Datum: tray's middle plane x, grille face y = 0, latch axis z; mm.

- Locks one side of a slide-out tray. It moves 3.5 inward to release and must click in by itself when the tray is pushed home.
- Catches behind a steel edge at y 3.5: a leaf at x 61 to 62 and a wall at x 63 to 64. The wall's window is 10 high and ends at y 9.5.
- Leaves the grille through a side sheet at x 59.5 to 60.5, with an opening 10.6 high that ends at y 10.3. The grille's rear face is at y 1.
- A finger slider's two legs pass through it: outer faces x 52.2 and 56.6, 6.6 high, with barbs catching at y 10.25.
- Spring: 4.6 outside, 8 long, axis y 4.2, from a seat at x 42.8; 4 to 10 N outward.
- Pull: 50 N.
- V-0 plastic neighbours, 0 to 40 °C; 40,000 a year.

The bolt needs a square front that holds and a sloped back that yields. Its catch face stands at y 4.2, 0.7 mm behind the steel edge. The 8 mm high nose reaches x 63.4, across the whole leaf and 0.4 mm of the wall. At 50 N the bearing pressure is 50/(8 × 1.4) = 4.5 MPa, low for PC-ABS V-0.

The rear ramp, 30° to the tray's travel, starts at x 60.5, just inside the leaf, so the tray's push moves the bolt in. It clears after 2.4 mm of travel.

The back lies at y 10, 0.3 mm from the side sheet's edge, which takes the load close to the catch, at 50/(1 × 4.8) = 10 MPa. It also leaves 0.25 mm for the slider's barbs to snap behind.

A trough open toward the seat holds the spring. The part is injection moulded, parted at the catch face, with 1° of draft and a cored nose to even out the walls.

The part in FreeCAD (millimetres):

```python
"""Latch bolt."""

from math import radians, tan

import FreeCAD as App
import Part
from FreeCAD import Vector

T = 1
HEM_LEG = 3.5
TRAY_W = 119
GRILLE_W = TRAY_W + 2 * T
LATCH_TRAVEL = 3.5
SEAT_X = 42.8
SLOT_H = 7
BOLT_YS, BOLT_H, CATCH_Y, BOLT_TIP, RAMP = (1.2, 10), 10, HEM_LEG + 0.7, 63.4, 30
LEG_XS = (52.2, 56.6)
SPRING_Y = 4.2
SPRING_L = 8


def drafted(x0, x1, height, y, y_end, taper=1):
    """A block from x0 to x1, centred on z = 0, that narrows from depth y to depth y_end."""
    inset = abs(y_end - y) * tan(radians(taper))
    wide = (y, x0, x1, height / 2)
    narrow = (y_end, x0 + inset, x1 - inset, height / 2 - inset)
    (ya, xa0, xa1, za), (yb, xb0, xb1, zb) = sorted([wide, narrow])
    return Part.makeWedge(xa0, ya, -za, -zb, xb0, xa1, yb, za, zb, xb1)


def spring_trough():
    return drafted(SEAT_X, SEAT_X + SPRING_L + 0.1, SLOT_H - 1.4, 0, SPRING_Y + 2.8)


def make_bolt():
    """Slides behind the grille; its nose has a ramp at the back and a square catch in front"""
    (y0, y1), heel, shoulder = BOLT_YS, SEAT_X + LATCH_TRAVEL, GRILLE_W / 2 - T - 0.3
    land = CATCH_Y + 0.8
    front = drafted(heel, shoulder, BOLT_H, CATCH_Y, y0)
    back = drafted(heel, shoulder, BOLT_H, CATCH_Y, y1)
    nose = drafted(heel, BOLT_TIP, BOLT_H - 2, CATCH_Y, y1)
    profile = Part.makePolygon([
        Vector(BOLT_TIP, land, -BOLT_H),
        Vector(BOLT_TIP, y1, -BOLT_H),
        Vector(BOLT_TIP - (y1 - land) * tan(radians(RAMP)), y1, -BOLT_H),
        Vector(BOLT_TIP, land, -BOLT_H),
    ])
    ramp = Part.Face(profile).extrude(Vector(0, 0, 2 * BOLT_H))
    # cores the nose out
    core_x = LEG_XS[1] + 1.6
    core = drafted(core_x, core_x + BOLT_TIP - LEG_XS[1], 3, y1, CATCH_Y + 2)
    bolt = front.fuse(back).fuse(nose).removeSplitter()
    bolt = bolt.cut(ramp).cut(core).cut(spring_trough())

    # the slot for the knob's legs, narrowest at the catch
    depth = y1 - CATCH_Y
    flare = depth * tan(radians(0.7))
    for y in (y1, CATCH_Y - depth):
        slot = drafted(
            LEG_XS[0] - flare, LEG_XS[1] + flare, SLOT_H - 0.3 + 2 * flare, y, CATCH_Y, taper=0.7
        )
        bolt = bolt.cut(slot)
    return bolt.removeSplitter()


result = make_bolt()
Part.show(result)
```
